Above the door of a built-in fireplace, the casing needs a front panel. Use x from the centre, y back from the casing front, z from the floor.

The side walls' outer faces are at x = ±436 and take 4.8 mm screws at y = 15, z = 732 and 884. Their front faces, like the lid's, are at y = 1. The lid's upper face is at z = 944, and its rim wraps the walls down to z = 919. It takes 4.8 mm screws at y = 19, x = 0, ±178 and ±387. Two standoffs stand on the lid at x = ±283. Their feet are 100 mm wide and begin at y = 17.

Warm air must leave below z = 684 across x = ±389. A trim plate hides everything below z = 692. Behind the panel is a heat shield, so it sees warm air but no flame. The chimney loads the lid with 400 N at y = 377. A stiffener under the lid takes this to the casing's front and back, and about 135 N of it hangs on this panel by the lid screws at x = 0 and ±178. The casing may not exceed 874 mm in width or 945 mm in height. We build 1,500 a year.

This is a cover that also ties the lid to the sides. I fold it from 1 mm galvanised steel after laser cutting, which needs no dedicated tool.

The panel is 273 mm high. Between x = ±389.5 its lower edge is raised by 12 mm to z = 684, which clears the air outlet and stays behind the trim. Side flanges 25 mm deep wrap the walls, and a top flange of the same depth lies on the lid. All have 5.3 mm clearance holes, because the screws bite into the neighbours.

The top flange reaches back to y = 25, while the standoffs' feet begin at y = 17, so a continuous flange would run under them. It is therefore split into three, with two 127 mm gaps centred on the standoffs. The side flanges stop 27 mm below the top, clear of the lid's rim.

The chimney's 135 N pulls on the three middle lid screws with about 45 N each, 17 mm behind the bend. Spread over 40 mm of flange, that bends the sheet with 45 × 17 × 6 / (40 × 1²) = 115 MPa, and mild steel sheet yields near 200 MPa. The four side screws pass the load on to the walls with 34 N each, which is little for them.

The model, in FreeCAD:

```python
"""Upper front, lying on its face: x from the centre, y up from the brief's z = 672, z back from the casing front."""

import math

import FreeCAD as App
import Part
from FreeCAD import Vector

WIDTH = 874
HEIGHT = 945
SHEET = 1
RIM = 25
UPPER_Z, UPPER_SCREW_Z, OUTLET_Z = 672, (732, 884), 684  # warm air leaves below OUTLET_Z
FRONT_SCREW_Y, LID_SCREW_X, LID_SCREW_Y, LID_NOTCH = 15, (-387, -178, 0, 178, 387), 19, 127
STANDOFF_X = 283
WINDOW_W = 779
CLEAR = 5.3
UP = Vector(0, 0, 1)

HALF = WIDTH / 2
WINDOW_X = WINDOW_W / 2


def symmetric(half):
    """A right-hand run of points, continued by its mirror image."""
    return half + [(-x, y) for x, y in half[::-1]]


def flange(a, b, height, t):
    """Folds a flange up from a plate on z = 0, which lies to the left of the line a-b."""
    start = Vector(*a)
    run = Vector(*b) - start
    out = run.cross(UP).normalize()

    def point(u, v):
        return start + out * u + UP * v

    def line(p, q):
        return Part.LineSegment(point(*p), point(*q)).toShape()

    def bend(p, r, q):
        s = r * math.sqrt(0.5)
        return Part.Arc(point(*p), point(-2 * t + s, 2 * t - s), point(*q)).toShape()

    profile = Part.Wire([
        line((-3 * t, 0), (-2 * t, 0)),
        bend((-2 * t, 0), 2 * t, (0, 2 * t)),
        line((0, 2 * t), (0, height)),
        line((0, height), (-t, height)),
        line((-t, height), (-t, 2 * t)),
        bend((-t, 2 * t), t, (-2 * t, t)),
        line((-2 * t, t), (-3 * t, t)),
        line((-3 * t, t), (-3 * t, 0)),
    ])
    return Part.Face(profile).extrude(run)


height, x = HEIGHT - UPPER_Z, HALF - 2 * SHEET
ends = [x, STANDOFF_X + LID_NOTCH / 2, STANDOFF_X - LID_NOTCH / 2]
ends += [-e for e in ends[::-1]]

outline = symmetric([(WINDOW_X, OUTLET_Z - UPPER_Z), (WINDOW_X, 0), (x, 0), (x, height - 2 * SHEET)])
plate = Part.Face(Part.makePolygon([Vector(*p) for p in outline + outline[:1]])).extrude(UP * SHEET)

flanges = [
    flange((HALF, 0), (HALF, height - RIM - 2), RIM, SHEET),
    flange((-HALF, height - RIM - 2), (-HALF, 0), RIM, SHEET),
]
for a, b in zip(ends[::2], ends[1::2]):  # the top flange stops short of the standoffs
    flanges.append(flange((a, height), (b, height), RIM, SHEET))
front = plate.multiFuse(flanges).removeSplitter()

upper_screws = [
    Part.makeCylinder(
        CLEAR / 2, 2 * (HALF + SHEET), Vector(-HALF - SHEET, z - UPPER_Z, FRONT_SCREW_Y), Vector(1, 0, 0)
    )
    for z in UPPER_SCREW_Z
]
lid_screws = [
    Part.makeCylinder(CLEAR / 2, 12, Vector(u, height + SHEET, LID_SCREW_Y), Vector(0, -1, 0))
    for u in LID_SCREW_X
]
for screw in upper_screws + lid_screws:
    front = front.cut(screw)

result = front
Part.show(result)
```
